Under each sputter gun hangs an earthed aluminium can that hides the live end of the power lead, at up to 1,000 V. Its bottom needs a cap that comes off for service. There are four guns in a system, 80 caps a year.

The can is Ø50 mm, with an M44 × 1 thread 8 mm deep in its mouth. It is clamped round the gun's stem, and turns there once its clamp screw is slack. Take positions from its axis. A coaxial jack with an M16 × 1 thread, 10 mm long, and a 19 mm hexagon goes in from below, 8 mm to one side. Its shell returns up to 2.5 A at 13.56 MHz through the cap to the can. Two Ø6 water hoses pass 12 mm to the other side, 14 mm apart, in a bought rubber grommet. This fits an oblong hole of 23 × 9 mm through 11 mm of metal.

If a hose leaks inside, the water must run out and not rise to the live parts. The lowest of these is the jack's pin, bare from 19 mm above the hexagon. A gun's power stays on only while more than 0.8 l/min of water returns from it. No finger may get in.

The cap closes the can, carries jack and hoses, and is part of the current's way back. It is turned from 6061 and left bare, since an anodised thread would insulate the jack from the can.

A Ø50 × 4 mm disc lies flush with the can. Above it stands a 7 mm spigot with the M44 × 1 thread, short enough for the can's 8 mm, so that the disc seats first. Together they give the 11 mm that the grommet grips, and all 10 mm of the jack's thread find metal. Seven turns of the cap would wind up the hoses and the lead soldered to the jack. The cap is therefore held still, and the unclamped can is turned on it.

The jack's M16 hole and the hoses' slot lie on opposite sides of the axis, with 7.5 mm between them. The jack's hexagon therefore turns clear of the grommet. The slot's far corners still leave 2.9 mm to the root of the big thread.

Two Ø8 holes, 15 mm from the axis, drain the can at its lowest point. They are too small for a finger and leave 2.3 mm to the root of the big thread. Before the water stands 8 mm deep on the cap and reaches the jack's bare pin, they pass about 1.4 l/min. Ø3 holes would pass 0.5 l/min at best, and a gun's hose carries more than 0.8. But 0.8 l/min is only the least that a hose carries, and a torn one can pour out more than the holes pass. The designer of the water lines is therefore asked for a flow regulator in each gun's supply, which holds it to 1.2 l/min, and for a check valve in each gun's return. The four returns meet in one manifold, and water could run back from there to the tear. Without regulator and check valve, a torn hose can still drown the pin. Slot and holes are cut on the mill.

The model, in CadQuery:

```python
"""Gun can cap."""

import cadquery as cq

FINE = 1  # pitch of the fine threads
GUN_CAN_D = 50
GUN_CAN_THREAD = 44
GUN_CAP_T = 4
GUN_JACK_AT, GUN_HOSES_AT, GUN_DRAINS = (-8, 0), [(12, -7), (12, 7)], [(0, -15), (0, 15)]
GROMMET_W = 9
GUN_CAP_SPIGOT = 7


def disc(d, start, end, edge=0.5):
    """A disc with broken outer edges."""
    return (
        cq.Workplane("XY", origin=(0, 0, start))
        .circle(d / 2)
        .extrude(end - start)
        .edges("%CIRCLE")
        .chamfer(edge)
    )


def stud(d, pitch, length):
    """A thread standing on z = 0, with a relief at its shoulder and a chamfer at its tip."""
    root, relief = d / 2 - 0.7 * pitch, 1.6 * pitch
    return (
        cq.Workplane("XZ")
        .polyline([
            (0, 0),
            (root, 0),
            (root, relief),
            (d / 2, relief),
            (d / 2, length - 0.7 * pitch),
            (root, length),
            (0, length),
        ])
        .close()
        .revolve(360, (0, 0, 0), (0, 1, 0))
    )


(hose_x, hose_y0), (_, hose_y1) = GUN_HOSES_AT

result = (
    disc(GUN_CAN_D, -GUN_CAP_T, 0)
    .union(stud(GUN_CAN_THREAD, FINE, GUN_CAP_SPIGOT))
    .copyWorkplane(cq.Workplane("XY", origin=(0, 0, GUN_CAP_SPIGOT)))
    .pushPoints([GUN_JACK_AT])
    .hole(16)
    .pushPoints(GUN_DRAINS)
    .hole(8)
    .pushPoints([(hose_x, (hose_y0 + hose_y1) / 2)])
    .slot2D(hose_y1 - hose_y0 + GROMMET_W, GROMMET_W, 90)
    .cutThruAll()
)
```
